The brand's name goes on the side of a small servo, and the same piece has to show whether the electronics cover has been opened. Measure from the middle of the side's lower edge, x along, z up, in mm. The side is flat for 17.2 along x and from z 0.5 to 12.4. A seam crosses it at z 5.0, and the surface bends there by 1°. Two snap windows must be hidden: x 0.85 to 1.95 and x 6.9 to 8.0, both from z 3.3 to 4.14. The servo slides into a mount with 0.2 of clearance on this side. The print needs at least 14×8. Expect damp air and handling. We use 200,000 a year.

Self-adhesive polyester film suits this: it withstands damp, takes print and follows the 1° bend at the seam. At 0.1 mm it uses half of the 0.2 mm clearance.

The size is 16.0 x 9.6 mm. Centred at z 6.8 it runs from z 2.0 to 11.6, so it is stuck to both sides of the seam and the cover cannot be removed without lifting it. Plain film can be peeled off whole and stuck back, so the label is void film, which leaves a pattern behind when it is lifted, at most 0.1 mm thick with its adhesive. Whether a careful peel shows afterwards has to be tested. Centred along x, its end at x 8.0 would be level with the edge of the outer window, and the least error in cutting or placing could leave a slit open. So its middle goes at x 0.3: it then ends at x 8.3, 0.3 past the window and 0.3 short of the end of the flat. It still has to be placed accurately along x, to less than 0.3 either way.

Corners of 0.6 mm radius are less likely to catch and peel than sharp ones. The outline is plain enough for a steel-rule die.

CAD program (build123d, mm):

```python
"""Label, drawn flat: x along the side, y up it, z out from it. The origin is the middle of the glued face, which goes at x 0.3, z 6.8 on the side."""

from build123d import *

LABEL_LENGTH = 16.0
LABEL_HIGH = 9.6
LABEL_CORNER = 0.6
LABEL_THICK = 0.1  # polyester void film, at most this thick with its adhesive

with BuildPart() as label:
    with BuildSketch():
        RectangleRounded(LABEL_LENGTH, LABEL_HIGH, LABEL_CORNER)
    extrude(amount=LABEL_THICK)

result = label.part
```
